A 24 V holding brake has a ring-shaped window in its iron magnet, between diameters of 24 and 39 mm and 12.2 mm deep from the pole faces. We need the former that carries its coil there: 1320 turns of 0.2 mm enamelled wire, insulated from the iron and up to 130 °C hot. An armature closes onto the pole faces, so nothing may stand above them. At one angle a slot, 4 mm wide, leads outwards from the window through the magnet's 50 mm rim, and is open over the magnet's whole length of 16 mm. Two leads of 0.8 mm, 2.4 mm apart, set off in it parallel to the axis, towards the magnet's back, and must be gripped close to the window so that a tug never reaches the fine wire. Production is 30,000 a year.

Copper needs the room, so the walls are as thin as moulding comfortably allows: 0.85 mm in glass-filled PA6, which insulates and stands 130 °C. That leaves a winding space about 10 mm long and 6 mm deep.

The bobbin is 12 mm long in a 12.2 mm window, so pushed to the floor it stays 0.2 mm below the pole faces. It has 0.1 mm of play to the iron at bore and rim.

Two slides form the space between the cheeks, whose inner faces open outwards by 1° to release them. The bore widens by 0.1 mm in radius towards one end for the core.

A tab, 3.6 mm wide, reaches out to 22 mm radius in the magnet's slot. Each lead presses sideways into a 0.8 mm notch in it, 19.9 mm from the axis, and is spliced to the wire there. The notch is only as wide as the lead, so it places the lead but does not squeeze it; the resin that pots lead, splice and coil together holds it. A pull on a lead then ends at the tab.

The part in FreeCAD (millimetres):

```python
"""Brake bobbin. z = 0 is its end at the pole faces, 0.2 below them, and z runs to the window's floor. Its tab lies at z = 0 along y, in the magnet's slot; the leads are pressed into its notches, spliced to the wire there and potted with the coil."""

import math
import FreeCAD as App
import Part
from FreeCAD import Vector

POLE_D = 24
WINDOW_D = 39
LEAD_SLOT_W = 4
BOBBIN_WALL, BOBBIN_PLAY, BOBBIN_L = 0.85, 0.1, 12
BOBBIN_DRAFT, BOBBIN_TAPER = 1, 0.1
BRAKE_LEAD_D = 0.8
ANCHOR_R, ANCHOR_APART, ANCHOR_END = 19.9, 2.4, 22  # where the bobbin's tab places the leads, which the resin then holds


def slope(length, angle):
    return length * math.tan(math.radians(angle))


def half_section(*points):
    """The (radius, z) outline of a round feature."""
    corners = [Vector(r, 0, z) for r, z in points]
    return Part.Face(Part.makePolygon(corners + corners[:1]))


def winding_room(rim):
    """(radius, z) of the room between the bobbin's cheeks, which open toward the rim."""
    barrel = POLE_D / 2 + BOBBIN_PLAY + BOBBIN_TAPER + BOBBIN_WALL
    cheek = BOBBIN_WALL + slope(WINDOW_D / 2 - barrel, BOBBIN_DRAFT)
    thin = cheek - slope(rim - barrel, BOBBIN_DRAFT)
    return [(rim, thin), (barrel, cheek), (barrel, BOBBIN_L - cheek), (rim, BOBBIN_L - thin)]


bore, rim = POLE_D / 2 + BOBBIN_PLAY, WINDOW_D / 2 - BOBBIN_PLAY
section = half_section((bore + BOBBIN_TAPER, 0), (rim, 0), *winding_room(rim), (rim, BOBBIN_L), (bore, BOBBIN_L))
bobbin = section.revolve(Vector(0, 0, 0), Vector(0, 0, 1), 360)

# The tab, with a round-ended notch in each side
x = (LEAD_SLOT_W - 0.4) / 2
root = rim - 0.5
notch_x, notch_r = ANCHOR_APART / 2, BRAKE_LEAD_D / 2
low, high = ANCHOR_R - notch_r, ANCHOR_R + notch_r
lower = Part.makePolygon([
    Vector(-notch_x, low, 0), Vector(-x, low, 0), Vector(-x, root, 0),
    Vector(x, root, 0), Vector(x, low, 0), Vector(notch_x, low, 0),
])
right = Part.Arc(Vector(notch_x, low, 0), Vector(notch_x - notch_r, ANCHOR_R, 0), Vector(notch_x, high, 0)).toShape()
upper = Part.makePolygon([
    Vector(notch_x, high, 0), Vector(x, high, 0), Vector(x, ANCHOR_END, 0),
    Vector(-x, ANCHOR_END, 0), Vector(-x, high, 0), Vector(-notch_x, high, 0),
])
left = Part.Arc(Vector(-notch_x, high, 0), Vector(-notch_x + notch_r, ANCHOR_R, 0), Vector(-notch_x, low, 0)).toShape()
outline = Part.Wire(lower.Edges + [right] + upper.Edges + [left])
tab = Part.Face(outline).extrude(Vector(0, 0, BOBBIN_WALL))

result = bobbin.fuse(tab).removeSplitter()
Part.show(result)
```
